An A4 room list, lying landscape, has to be held against the underside of a cart's lid, readable when the lid stands open and changed without tools. The holder turns about an axis between two lid walls, 3 mm thick, with inner faces 314 mm apart and 4.3 mm holes; with that axis as datum, two spring tongues face it 227 mm in front at x = ±96, each with an opening 8 mm wide that runs from 4.4 mm below to 1 mm above the axis. Stops on the lid lie 8.3 mm above the axis, the lid has a ledge on which the sheet stands, and lids may be slammed; 6,000 holders are needed a year, for damp indoor air.

The list must be seen through the holder, so it is moulded in clarified polypropylene with a polished face. It is a shallow tray, 312 x 230 mm and 12 mm deep, with 2 mm walls, which takes the 297 x 210 mm sheet with room to spare.

Two 4 mm pins stand 4.5 mm out of its sides. Slits 36 mm long free the side walls there as springy ears. With one pin home, the other must bend in by 2.5 mm to pass its lid wall, a strain of under 1%.

At the front, two teeth 3.6 mm long enter the tongues. Their upper sides are ramps that push the tongues aside on closing. Their lower sides are square, so a slammed lid pulls along the tongues and doesn't force them open. A finger has to bend each tongue back to release the holder.

A round thumb tab at the front edge swings it down.

CAD program (CadQuery, mm):

```python
"""Sheet holder. A shallow tray that hinges on two pins; slits let their ears spring into the lid's eyes, and two square-faced teeth hold it shut."""

import cadquery as cq

WALL = 3
DRAFT = 0.5
SHOW_DRAFT = 1
SHEET_W = 312
SHEET_L = 230
SHEET_T = 2
THUMB_D = 54
SHEET_BACK = 4
SHEET_FACE = -4
SHEET_RIM = 8
SHEET_PIN = 4
SHEET_PIN_L = 4.5
EAR_L = 36
CLIP_X = 96
TOOTH_W = 4.5
TOOTH_L = 3.6
SIDES = (-1, 1)


def pad(plan, z0, z1, draft=DRAFT):
    """Extrudes a plan from z0 to z1, narrowing by the draft."""
    solid = plan.extrude(abs(z1 - z0), taper=draft)
    if z1 < z0:
        solid = solid.mirror("XY")
    return solid.translate((0, 0, z0))


SHEET_FRONT = SHEET_BACK - SHEET_L


def sheet_plan(inset):
    x = SHEET_W / 2 - inset
    front = SHEET_FRONT + inset
    back = SHEET_BACK - inset
    r = 8 - inset
    return (
        cq.Workplane("XY")
        .moveTo(x, back)
        .lineTo(-x, back)
        .lineTo(-x, front + r)
        .tangentArcPoint((-x + r, front), relative=False)
        .lineTo(x - r, front)
        .tangentArcPoint((x, front + r), relative=False)
        .close()
    )


EAR_SLITS = [(s * (SHEET_W / 2 - SHEET_T - 2), SHEET_BACK) for s in SIDES]

# tray with its thumb tab
thumb = cq.Workplane("XY").moveTo(0, SHEET_FRONT).circle(THUMB_D / 2)
result = (
    pad(sheet_plan(0), SHEET_RIM, SHEET_FACE, SHOW_DRAFT)
    .union(pad(thumb, SHEET_FACE, SHEET_FACE + SHEET_T, 0))
    .cut(pad(sheet_plan(SHEET_T), SHEET_RIM, SHEET_FACE + SHEET_T, SHOW_DRAFT))
)

# hinge pins and teeth
pin = cq.Workplane("YZ").circle(SHEET_PIN / 2).extrude((SHEET_PIN_L + 1) / 2, both=True)
tooth = (
    cq.Workplane("YZ", origin=(0, SHEET_FRONT, SHEET_FACE))
    .polyline([(1, 0), (1, 7.5), (-TOOTH_L, 0.8), (-TOOTH_L, 0)])
    .close()
    .extrude(TOOTH_W / 2, both=True)
)
for s in SIDES:
    result = result.union(pin.translate((s * (SHEET_W + SHEET_PIN_L - 1) / 2, 0, 0)))
    result = result.union(tooth.translate((s * CLIP_X, 0, 0)))

# ear slits
slit = cq.Sketch().rect(WALL, 2 * EAR_L).vertices().fillet(1.4).reset()
for x, y in EAR_SLITS:
    ear_slit = pad(cq.Workplane("XY").placeSketch(slit), SHEET_RIM, SHEET_FACE)
    result = result.cut(ear_slit.translate((x, y, 0)))

# thumb pip and gate boss
for y in (SHEET_FRONT - 16, SHEET_FRONT + SHEET_L / 2):
    pip = cq.Workplane("XY").moveTo(0, y).circle(7 / 2)
    result = result.union(pad(pip, SHEET_FACE, SHEET_FACE - 0.8, 30))
```
